Trays in a dry cabinet rest on wire racks along its side walls. Each rack has two of these posts, which carry the wires and are screwed to the wall.

Requirements, with heights from the post's middle:
- Two M4 screws, at 90 above and 90 below, clamp it onto flat steel seats that stand in one vertical plane.
- Thirteen 3 mm stainless wires, 12 apart and centred on the middle, are welded to the side away from the wall.
- The tray's edge passes 9 from the seats' plane, and the post must stay clear of it.
- Load: 25 N downwards, acting 20 from the seats' plane.
- Dry nitrogen, a clean room, and washing with water and detergent.
- 1,200 a year.

Resistance welding to stainless wire and frequent washing point to bare 304 rod. A 5 mm rod leaves 4 mm to the tray's edge. Even if the whole 25 N x 20 mm bent one round section, the stress would be 500 / 12.3 = 41 MPa. The screws take it as a 2.8 N couple.

The screws are the difficulty. A 4.5 mm hole through a 5 mm rod would leave a quarter of a millimetre each side. So the last 10 mm at each end is pressed flat, to 2 x 9.8 mm, which is the rod's own cross-section in another shape. Now 2.65 mm stands on each side of the hole, and the screw head has a flat seat.

The flats lie flush with the side of the rod that faces the wall, so flats and rod share the seats' plane. A 6 mm blend joins flat to round. The post is 191 long, with 5.5 mm beyond each hole's centre.

The part in CadQuery (millimetres):

```python
"""Rack upright. Its ends are pressed flat to the wall's side, +x."""

import cadquery as cq

M4_CLEAR = 4.5
RACK_SCREW_PITCH = 180
UPRIGHT_D, UPRIGHT_L, EYE_L = 5, 191, 10
EYE_T, EYE_W, EYE_BLEND = 0.4 * UPRIGHT_D, 1.96 * UPRIGHT_D, 1.2 * UPRIGHT_D

shoulder = UPRIGHT_L / 2 - EYE_L
rod = cq.Workplane("XY").circle(UPRIGHT_D / 2).extrude(shoulder - EYE_BLEND)
blend = (
    cq.Workplane("XY", origin=(0, 0, shoulder - EYE_BLEND))
    .circle(UPRIGHT_D / 2)
    .workplane(offset=EYE_BLEND)
    .center((UPRIGHT_D - EYE_T) / 2, 0)
    .rect(EYE_T, EYE_W)
    .loft()
)
eye = (
    cq.Workplane("XY", origin=((UPRIGHT_D - EYE_T) / 2, 0, shoulder))
    .rect(EYE_T, EYE_W)
    .extrude(EYE_L)
)
screw_hole = (
    cq.Workplane("YZ", origin=(0, 0, RACK_SCREW_PITCH / 2))
    .circle(M4_CLEAR / 2)
    .extrude(UPRIGHT_D)
)

result = rod.union(blend).union(eye).cut(screw_hole).mirror("XY", union=True)
```
